The propeller on a toy robot's head glows from inside while it whirls at 1,200 rpm within reach of children. This part closes it from above. Datum: the shaft's axis on the seam with the lower half, z up, in mm.

- The lower half's outline at the seam: two blades, 94 over their round ends and 9.4 wide; a 25 hub; and a cross arm, 12 by 31, with rounded corners.
- Its floor lies at z = -2.7 and has 2.4 holes 42.3 to each side of the axis. Screws of 2.2 thread come up through them to z = 2.5.
- A lamp board between the halves, 76 by 6, has its upper face at z = -0.4. The shaft ends at z = 0.
- The light must show along the blades and at the hub.
- Room above: 25.
- Falls from 0.8 m and knocks on the blades.
- 200,000 a year.

Light and knocks together point to clear tinted polycarbonate, which is much tougher than acrylic. The cap is an injection-moulded tray with walls of 1.3 to 1.4 mm that repeats the lower half's outline, so the seam is flush and the blades end round. It rises 4 mm over the blades, with 2° of draft for a polished cavity.

Two bosses near the tips reach down to the lower half's floor at z = -2.7. The screws pull floor and boss together there, outside the board's ends at 38 mm. The pilots are 1.8 mm and run to z = 3, past the screw tips.

Over the hub stand a dome, 18 mm high, and a lower hood along the cross arm, both hollow, so light from the board fills them. Fourteen thin ribs fan out on the dome's sides. Their edges run straight from 12.3 mm from the axis at z = 3 to 12.1 mm at z = 9.5, and curve in only from there, so they can leave the mould. A single arc from foot to top would bulge to 12.64 mm at z = 5.9. That is 0.26 mm past the tray's rim below the eight beside the blades, and 0.14 mm past the feet of the six that stand on the blades.

CAD program (CadQuery, mm):

```python
"""Propeller cap."""

import math
import cadquery as cq

DRAFT = 0.6
PILOT_D = 1.75
BOSS_D = 4.4
BLADE_SPAN = 94
BLADE_WIDTH = 9.4
BLADE_HALF = 4
BLADE_WALL = 1.3
HUB_D = 25
HUB_HEIGHT = 18
BLADE_SCREW_X = 42.3


def tapered(d, z0, z1, x=0):
    """A round along z, d across at z0, that narrows toward z1 by the draft."""
    length = abs(z1 - z0)
    return cq.Solid.makeCone(
        d / 2,
        d / 2 - length * math.tan(math.radians(DRAFT)),
        length,
        cq.Vector(x, 0, z0),
        cq.Vector(0, 0, z1 - z0),
    )


def rounded_rect(width, height, radius):
    return cq.Sketch().rect(width, height).vertices().fillet(radius)


def fin(profile, thickness):
    """A rib from a profile in (x, z); it thins upward, for draft."""
    z0, z1 = BLADE_HALF - 1, HUB_HEIGHT
    top = thickness / 2 - (z1 - z0) * math.tan(math.radians(1))
    wedge = (
        cq.Workplane("YZ")
        .polyline([(-thickness / 2, z0), (thickness / 2, z0), (top, z1), (-top, z1)])
        .close()
        .extrude(HUB_D)
    )
    return profile.extrude(thickness, both=True).intersect(wedge)


def tray(height, grow=0, draft=2):
    """The blade outline as a drafted extrusion, up from z = 0."""
    blades = (
        cq.Workplane("XY")
        .slot2D(BLADE_SPAN + 2 * grow, BLADE_WIDTH + 2 * grow)
        .extrude(height, taper=draft)
    )
    hub = cq.Workplane("XY").circle(HUB_D / 2 + grow).extrude(height, taper=draft)
    arm = (
        cq.Workplane("XY")
        .placeSketch(rounded_rect(12 + 2 * grow, HUB_D + 6 + 2 * grow, 2.5 + grow))
        .extrude(height, taper=draft)
    )
    return blades.union(hub).union(arm)


def hub_dome(grow=0):
    r, height = HUB_D / 2 - 0.4 + grow, HUB_HEIGHT + grow
    return (
        cq.Workplane("XZ")
        .moveTo(0, 0)
        .lineTo(r, 0)
        .lineTo(r - 0.3, 7)
        .bezier([(r - 0.6, height - 3.5), (6.5, height), (0, height)], includeCurrent=True)
        .close()
        .revolve(360, (0, 0, 0), (0, 1, 0))
        .rotate((0, 0, 0), (0, 0, 1), 45)
    )


def hood(grow=0):
    """The short cross arm over the hub."""
    return (
        cq.Workplane("XY")
        .placeSketch(rounded_rect(11.4 + 2 * grow, HUB_D + 5.4 + 2 * grow, 2.6 + grow))
        .extrude(HUB_HEIGHT - 2.5 + grow, taper=1)
        .faces(">Z")
        .edges()
        .fillet(2 + grow)
    )


cap = tray(BLADE_HALF).union(hub_dome()).union(hood())

# the outer edge leans inward all the way up, to leave the mould
rib = fin(
    cq.Workplane("XZ")
    .moveTo(7, HUB_HEIGHT - 1.9)
    .lineTo(7, 12)
    .lineTo(10, BLADE_HALF - 1)
    .lineTo(HUB_D / 2 - 0.2, BLADE_HALF - 1)
    .lineTo(HUB_D / 2 - 0.4, 9.5)
    .threePointArc((11.5, 11), (7, HUB_HEIGHT - 1.9))
    .close(),
    1.3,
)
for way in (0, 180):
    for angle in (-39, -26, -13, 0, 13, 26, 39):
        cap = cap.union(rib.rotate((0, 0, 0), (0, 0, 1), way + angle))

cap = (
    cap.cut(tray(BLADE_HALF - BLADE_WALL, -BLADE_WALL - 0.1))
    .cut(hub_dome(-BLADE_WALL))
    .cut(hood(-BLADE_WALL))
)

for way in (1, -1):
    x = way * BLADE_SCREW_X
    cap = cap.union(tapered(BOSS_D + 0.15, BLADE_HALF - BLADE_WALL + 0.3, BLADE_WALL - BLADE_HALF, x))
    cap = cap.cut(tapered(PILOT_D + 0.05, BLADE_WALL - BLADE_HALF, BLADE_HALF - 1, x))

result = cap
```
